- Rear frame of a servo motor; 5,000 a year. z runs rearward from its front joint face, y up.
- Housing in front: 70 mm square, R5; register 64 mm, 4.5 deep; O-ring 62 x 1; M4 bolts at (±30, ±18.5) reaching z = 13; 3 mm dowel at (-18.5, -30), 3.5 proud.
- Brake: 57.96 mm, z = 1 to 18.5; M3 screws on R24.5 at 90°, 205°, 335°; 5 N m.
- Bearing ring: 30.06 mm, z = 18.5 to 29.5, last 1.5 mm 31.6; 62 N. Its 51 mm cap: M3 on R22 at 30°, 150°, 270°.
- Cover at z = 32.5: M3 at (±21, 30), (±30, -21).
- Connectors on y = 35, x = ±15, z = 13.7: 18.2 mm tube 1.4 deep, seal 20 x 1.5, M2.5 on 19.8 square.
- Earth lug: M3 at (25, 0), z = 24.5.
- Leads come from both ends. Dust, 90 °C.

One piece has to align brake and bearing and still let leads through, and 5,000 a year pays for a die. A380 is cast with 0.8 degrees of draft outside and 1.8 inside.

A 3.5 mm bearing wall hangs on four webs. The rear half of the die reaches past it in each corner, so the openings need no slides; wider windows under the connectors pass the leads.

Screw bosses run out into the nearest wall. The connectors' screws lie outside their seals, so pads behind them keep the holes blind and the dust out.

About 0.5 mm of stock is turned off the joint faces and spigot. The brake's 58 mm pilot, 2 mm deep, and the ring's 30 mm bore are turned about the same axis. The dowel hole is 3.03 mm, a free fit. A 10 mm spot face gives the earth lug bare metal.

The part in build123d (millimetres):

```python
"""Rear end bell."""

from math import cos, radians, sin, tan
from build123d import *

FRAME, CORNER = 70, 5
BELL_X = 91.5
COVER_X = 124
BELL_L = COVER_X - BELL_X
COVER_SCREWS = [(21, 30), (-21, 30), (-30, -21), (30, -21)]
COVER_TAP = 10
SLIP = 0.04
STOCK = 0.5
REAR_REGISTER = 64
SPIGOT_L = 4
GLAND_AT, GLAND_W, GLAND_DEEP = 1.2, 1.3, 0.8
TIE_BOLTS = [(30, 18.5), (-30, 18.5), (-30, -18.5), (30, -18.5)]
TIE_TAP = 14.5
TIE_DRILL = 16.5
REAR_DOWEL = (-18.5, -30)
DOWEL_IN = 4.5
DOWEL_PILOT = 2.9
DOWEL_FREE = 3.03
REAR_RING_D = 30
COLLAR_L = 1.5
WALL_X, WALL_T, CAP_X = 110, 3.5, 121
WALL_Z, HUB_Z = WALL_X - BELL_X, CAP_X - BELL_X
BRAKE_ROOM, BRAKE_PILOT_L, HUB_D = 60.4, 2, 37
BELL_INSIDE, FRONT_WALL, PAD_END = 63, 2.2, 26.5
CORNER_CORE = [(10, 36), (10, 27.4), (27.4, 10), (36, 10), (36, 36)]
WINDOW = [(7.5, 35), (7.5, 20.5), (15, 15.8), (30, 15.8), (30, 35)]
EARTH_AT = (25, 0)
EARTH_Z = 24.5
EARTH_SPOT = 10
CAP_SCREW_R, CAP_SCREW_ANGLES = 22, (30, 150, 270)
BRAKE_D = 58
BRAKE_SCREW_R = 24.5
BRAKE_SCREW_ANGLES = (90, 205, 335)
SWIVEL_X, SWIVEL_Y = 105.2, 15
BASE_PITCH = 19.8
PORT_D, PORT_DEEP, PORT_SINK_D, PORT_SINK, PORT_TAP, PORT_DRILL = 16.4, 10.5, 19, 1.8, 3.5, 4.2


def polar(radius, angle):
    return radius * cos(radians(angle)), radius * sin(radians(angle))


def ring_of(radius, angles):
    return [polar(radius, angle) for angle in angles]


BRAKE_SCREWS = ring_of(BRAKE_SCREW_R, BRAKE_SCREW_ANGLES)
CAP_SCREWS = ring_of(CAP_SCREW_R, CAP_SCREW_ANGLES)
BASE_SCREWS = [(a * BASE_PITCH / 2, b * BASE_PITCH / 2) for a in (-1, 1) for b in (-1, 1)]
PORTS = [(side * SWIVEL_Y, SWIVEL_X - BELL_X) for side in (-1, 1)]  # across and along the bell's top
PORT_SCREWS = [(x + a, z + b) for x, z in PORTS for a, b in BASE_SCREWS]


def half_section(*points):
    """A closed outline of (radius, z) to revolve; a third number rounds that corner."""
    with BuildSketch(Plane.XZ) as section:
        Polygon(*[p[:2] for p in points], align=None)
        for p in points:
            if len(p) == 3:
                fillet(section.vertices().sort_by_distance(p[:2])[0], p[2])
    return section.sketch


def frame_outline(z):
    with BuildSketch(Plane.XY.offset(z)) as outline:
        RectangleRounded(FRAME, FRAME, CORNER)
    return outline.sketch


def spigot_waste(register, face, way):
    """What the lathe takes off round a spigot: joint face, O-ring groove, lead-in and end."""
    r, root = (register - SLIP) / 2, register / 2 - GLAND_DEEP
    points = [(FRAME, 0), (r, 0), (r, GLAND_AT), (root, GLAND_AT), (root, GLAND_AT + GLAND_W), (r, GLAND_AT + GLAND_W),
              (r, SPIGOT_L - 0.6), (r - 0.3, SPIGOT_L), (0, SPIGOT_L), (0, SPIGOT_L + 2), (FRAME, SPIGOT_L + 2)]
    return half_section(*[(radius, face + way * z) for radius, z in points])


def drilled(*steps):
    """A blind hole going down from z = 0 in (diameter, depth) steps; the last ends in a 140 degree point."""
    points, top = [(0, 0)], 0
    for diameter, depth in steps:
        points += [(diameter / 2, -top), (diameter / 2, -depth)]
        top = depth
    with BuildPart() as hole:
        revolve(half_section(*points, (0, -top - steps[-1][0] / 2 * tan(radians(20)))), Axis.Z)
    return hole.part


def dowel_hole(diameter):
    return drilled((diameter, DOWEL_IN), (DOWEL_PILOT, DOWEL_IN + 1))


def from_rear(points, z):
    return [Pos(x, y, z) for x, y in points]


def from_front(points, z):
    return [Pos(x, y, z) * Rot(180, 0, 0) for x, y in points]


def corner_cores():
    """The rear half of the bell's die reaches past the bearing wall in each corner; under the connectors it leaves wide windows."""
    with BuildPart() as cores:
        for points, sides in ((CORNER_CORE, (Plane.YZ, Plane.XZ)), (WINDOW, (Plane.YZ,))):
            with BuildSketch(Plane.XY.offset(WALL_Z + WALL_T)):
                Polygon(*points, align=None)
                for side in sides:
                    mirror(about=side)
            extrude(amount=FRONT_WALL - WALL_Z - WALL_T, taper=2.2)
    return cores.part


def wall_bosses(holes, radius, z):
    """A boss round each hole, run out into the nearest wall."""
    with BuildSketch(Plane.XY.offset(z)) as bosses:
        for x, y in holes:
            with Locations(Pos(x, y) * Rot(0, 0, (0 if x > 0 else 180) if abs(x) > abs(y) else (90 if y > 0 else 270)) * Pos(4, 0)):
                SlotCenterToCenter(8, 2 * radius)
        Rectangle(FRAME - 2, FRAME - 2, mode=Mode.INTERSECT)
    return bosses.sketch


def bell_casting():
    rear, tip, floor, top = BELL_L + STOCK, -SPIGOT_L - STOCK, WALL_Z + WALL_T, HUB_Z + STOCK
    step, bore, spigot = WALL_Z - BRAKE_PILOT_L, REAR_RING_D / 2, REAR_REGISTER / 2
    with BuildPart() as casting:
        extrude(frame_outline(rear), amount=-(rear + STOCK), taper=0.8)
        with BuildSketch(Plane.XY.offset(rear)):  # stock on the connectors' face
            with Locations((0, FRAME / 2 - 1)):
                Rectangle(FRAME - 2 * CORNER, 3.6)
        extrude(amount=-(rear + STOCK), taper=0.8)
        revolve(half_section((0, tip), (spigot + 0.4, tip), (spigot + 0.7, -STOCK, 0.8), (spigot + 2, -STOCK), (spigot + 2, 0), (0, 0)), Axis.Z)
        with BuildSketch(Plane.XY.offset(rear)):
            RectangleRounded(BELL_INSIDE, BELL_INSIDE, 3)
        extrude(amount=FRONT_WALL - rear, taper=1.8, mode=Mode.SUBTRACT)
        with BuildPart():  # the bearing wall hangs on four webs
            with BuildSketch(Plane.XY.offset(FRONT_WALL)):
                RectangleRounded(FRAME - 4, FRAME - 4, CORNER)
            extrude(amount=floor - FRONT_WALL)
            add(corner_cores(), mode=Mode.SUBTRACT)
        for holes, radius, end in ((COVER_SCREWS, 4, rear), (TIE_BOLTS, 4, TIE_DRILL + 2.5), ([REAR_DOWEL], 3.4, DOWEL_IN + 3)):
            extrude(wall_bosses(holes, radius, FRONT_WALL), amount=end - FRONT_WALL, taper=1.8)
        # pads keep the base screws' holes blind, since they lie outside the base seals
        for start, places, size in ((FRONT_WALL, [(27, 30.7), (-27, 30.7)], (12, 4.6)), (floor, [(0, 31)], (14.6, 4))):
            with BuildSketch(Plane.XY.offset(start)):
                with Locations(*places):
                    RectangleRounded(*size, 1.2)
            extrude(amount=PAD_END - start, taper=1.8)
        revolve(half_section((0, tip), (BRAKE_ROOM / 2, tip), (BRAKE_ROOM / 2 - 0.75, step), (BRAKE_D / 2 - 0.3, step),
                             (BRAKE_D / 2 - 0.5, WALL_Z - STOCK), (0, WALL_Z - STOCK)), Axis.Z, mode=Mode.SUBTRACT)
        revolve(half_section((0, WALL_Z), (HUB_D / 2 + 2, WALL_Z), (HUB_D / 2 + 2, floor), (HUB_D / 2, floor, 1), (HUB_D / 2 - 0.45, top),
                             (0, top)), Axis.Z)
        with BuildSketch(Plane.XY.offset(floor)):  # a lobe on the hub for each cap screw
            with PolarLocations(CAP_SCREW_R - 4, 3, CAP_SCREW_ANGLES[0]):
                SlotCenterToCenter(8, 7.2)
        extrude(amount=top - floor, taper=3.5)
        with Locations(*from_rear([EARTH_AT], floor)):
            Cone(3.8, 3.6, EARTH_Z + STOCK - floor, align=(Align.CENTER, Align.CENTER, Align.MIN))
        revolve(half_section((0, WALL_Z - STOCK), (bore - 0.85, WALL_Z - STOCK), (bore - 0.28, top), (0, top)), Axis.Z, mode=Mode.SUBTRACT)
    return casting.part


bore, pilot, step = REAR_RING_D / 2, BRAKE_D / 2, WALL_Z - BRAKE_PILOT_L
top = Plane((0, FRAME / 2, 0), x_dir=(-1, 0, 0), z_dir=(0, 1, 0))
with BuildPart() as bell:
    add(bell_casting())
    revolve(spigot_waste(REAR_REGISTER, 0, -1), Axis.Z, mode=Mode.SUBTRACT)
    revolve(half_section((0, step), (pilot + 0.3, step), (pilot, step + 0.3), (pilot, WALL_Z), (bore, WALL_Z),
                         (bore, HUB_Z - COLLAR_L - 0.6), (bore + 0.3, HUB_Z - COLLAR_L), (bore + 1, HUB_Z - COLLAR_L), (bore + 1, HUB_Z),
                         (pilot, HUB_Z), (pilot, BELL_L), (FRAME, BELL_L), (FRAME, BELL_L + 2), (0, BELL_L + 2)), Axis.Z, mode=Mode.SUBTRACT)
    split(bisect_by=top, keep=Keep.BOTTOM)
    with Locations(*[top.location * Pos(x, z) for x, z in PORTS]):
        CounterBoreHole(PORT_D / 2, PORT_SINK_D / 2, PORT_SINK, PORT_DEEP)
    with Locations(*[top.location * Pos(x, z) for x, z in PORT_SCREWS]):
        add(drilled((2.5, PORT_TAP), (2.05, PORT_DRILL)), mode=Mode.SUBTRACT)
    with Locations(*from_front(TIE_BOLTS, 0)):
        add(drilled((4, TIE_TAP), (3.3, TIE_DRILL)), mode=Mode.SUBTRACT)
    with Locations(*from_front([REAR_DOWEL], 0)):
        add(dowel_hole(DOWEL_FREE), mode=Mode.SUBTRACT)
    with Locations(*from_rear(COVER_SCREWS, BELL_L)):
        add(drilled((3, COVER_TAP), (2.5, COVER_TAP + 1)), mode=Mode.SUBTRACT)
    with Locations(*from_rear(CAP_SCREWS, HUB_Z)):
        Hole(3 / 2)
    with Locations(*from_rear(BRAKE_SCREWS, HUB_Z)):
        Hole(3.4 / 2)
    with Locations(*from_rear([EARTH_AT], HUB_Z)):  # spot-faced bare for the earth lug
        CounterBoreHole(3 / 2, EARTH_SPOT / 2, HUB_Z - EARTH_Z)

result = bell.part
```
